Two-bladed propeller for a multi-rotor drone, turning counter-clockwise seen from above. Each must lift 3.6 N at 6,000 rpm and 8.1 N at 9,000 rpm. At blade height the nearest rotor's axis is 257 mm away, with a propeller of the same size; keep 10 mm between tips.

It goes on by hand, with a quarter turn. Heights are from the adapter's flat face, 23.8 mm across. A 12 mm post rises 7.7. Two opposite lugs on it, 4.6 wide, reach 8.2 from the axis and stand between 5.4 and 7.6. At right angles to them, two sprung keys, also 4.6 wide and 8.2 out, rise to 2.0 once the propeller is turned home. Peak torque is 0.15 N m.

A separate cap, 22.9 across with a 12.6 hole, will be welded on top to cover the lugs. Outdoor use, 9,000 a year.

A large disc lifts with least power, so the diameter is 245 mm, which leaves 12 mm between tips. At 9,000 rpm the tips run at 942 × 0.1225 = 115 m/s. The blades are widest, 23 mm, nearly 50 mm out. Their pitch falls from 25° near the hub to 10° at the tip, and their thickness from 3 to 1.2 mm.

Glass-filled nylon is stiff and tough enough for such thin blades, and moulding repeats the twist in every piece.

The hub is 24 mm across and 8 mm high. Its 12.1 mm bore centres on the post. Two slots, 4.9 mm wide, let the lugs through; after the quarter turn the keys rise into the same slots and lock it. Lift then draws a ledge, 5.2 mm up, against the lugs. Two ribs above the ledge take the drive, about 0.15 / 2 / 0.0071 = 11 N each. The underside is cored out to avoid thick sections.

The model, in CadQuery:

```python
"""Propeller CCW."""

import math
import cadquery as cq

HUB_D, HUB_H, POST_D, LEDGE = 24, 8, 12, 5.2
LUGS = (4.6, 8.2)  # width and reach
PROPELLER_D = 245
BLADE_ROOT = 9.6
# width, pitch, thickness and height of each station
BLADE = [(8.5, 22, 3, 4.2), (17, 25, 2.7, 4), (22.5, 24, 2.4, 3.7), (23, 22, 2.1, 4), (21.5, 19.5, 1.9, 4.4), (19.5, 17, 1.7, 4.8),
         (17.3, 15, 1.5, 5.2), (14.8, 13, 1.4, 5.5), (12, 11.5, 1.3, 5.8), (8, 10, 1.2, 6)]
BLADE_EDGE = 0.8
BAYONET_PLAY = 0.1


def tan(degrees):
    return math.tan(math.radians(degrees))


def revolved(points):
    """A half section (r, z), revolved about z."""
    return cq.Workplane("XZ").polyline(points).close().revolve(360, (0, 0, 0), (0, 1, 0))


def camber(station, share):
    """A point on a blade's middle line: share runs from -1 at the trailing edge to 1 at the leading edge."""
    width, pitch, _, height = BLADE[station]
    return share * width / 2, height + share * width / 2 * tan(pitch) + 0.035 * width * (1 - share ** 2)


def airfoil(station):
    x = BLADE_ROOT + (PROPELLER_D / 2 - BLADE_ROOT) * station / (len(BLADE) - 1)
    shares, fullness = (-1, -0.5, 0, 0.5, 1), (0, 0.55, 0.95, 0.95, 0)
    halves = [(BLADE_EDGE + (BLADE[station][2] - BLADE_EDGE) * f) / 2 for f in fullness]
    middle = [camber(station, s) for s in shares]
    upper, lower = ([(y, z + side * h) for (y, z), h in zip(middle, halves)] for side in (1, -1))
    return (
        cq.Workplane("YZ", origin=(x, 0, 0))
        .spline(upper, parameters=shares)
        .lineTo(*lower[-1])
        .spline(lower[::-1], parameters=shares)
        .close()
        .val()
    )


def make_propeller():
    r, sleeve, (width, reach) = HUB_D / 2, POST_D / 2 + 0.05, LUGS
    blade = cq.Workplane(obj=cq.Solid.makeLoft([airfoil(k) for k in range(len(BLADE))]))

    part = revolved([(0, 0), (r - 0.06, 0), (r, HUB_H / 2), (r - 0.06, HUB_H), (0, HUB_H)])
    part = part.faces(">Z").edges().fillet(0.5)
    for angle in (0, 180):
        part = part.union(blade.rotate((0, 0, 0), (0, 0, 1), angle), clean=False)

    groove = revolved([(sleeve + 1.4, 0), (r - 1.5, 0), (r - 1.55, LEDGE - 1.8), (sleeve + 1.45, LEDGE - 1.8)])
    spread = LEDGE * tan(0.6)
    bore = revolved([(0, 0), (sleeve + spread, 0), (sleeve, LEDGE), (r - 1.5, LEDGE),
                     (r - 1.5 + (HUB_H - LEDGE) * tan(1), HUB_H), (0, HUB_H)])
    slot_x, slot_y = width + 0.3, 2 * reach + 0.4
    slot = (
        cq.Workplane("XY", origin=(0, 0, LEDGE))
        .rect(slot_x, slot_y)
        .workplane(offset=-LEDGE)
        .rect(slot_x + 2 * spread, slot_y + 2 * spread)
        .loft(ruled=True)
    )
    part = part.cut(groove, clean=False).cut(bore, clean=False).cut(slot, clean=False)

    # the lugs drive these ribs
    rib = (
        cq.Workplane("XY")
        .box(r - 1 - sleeve, 1.6 - BAYONET_PLAY, HUB_H - 0.3 - LEDGE, centered=False)
        .translate((sleeve, width / 2 + BAYONET_PLAY, LEDGE))
    )
    for angle in (0, 180):
        part = part.union(rib.rotate((0, 0, 0), (0, 0, 1), angle), clean=False)
    return part


result = make_propeller()
```
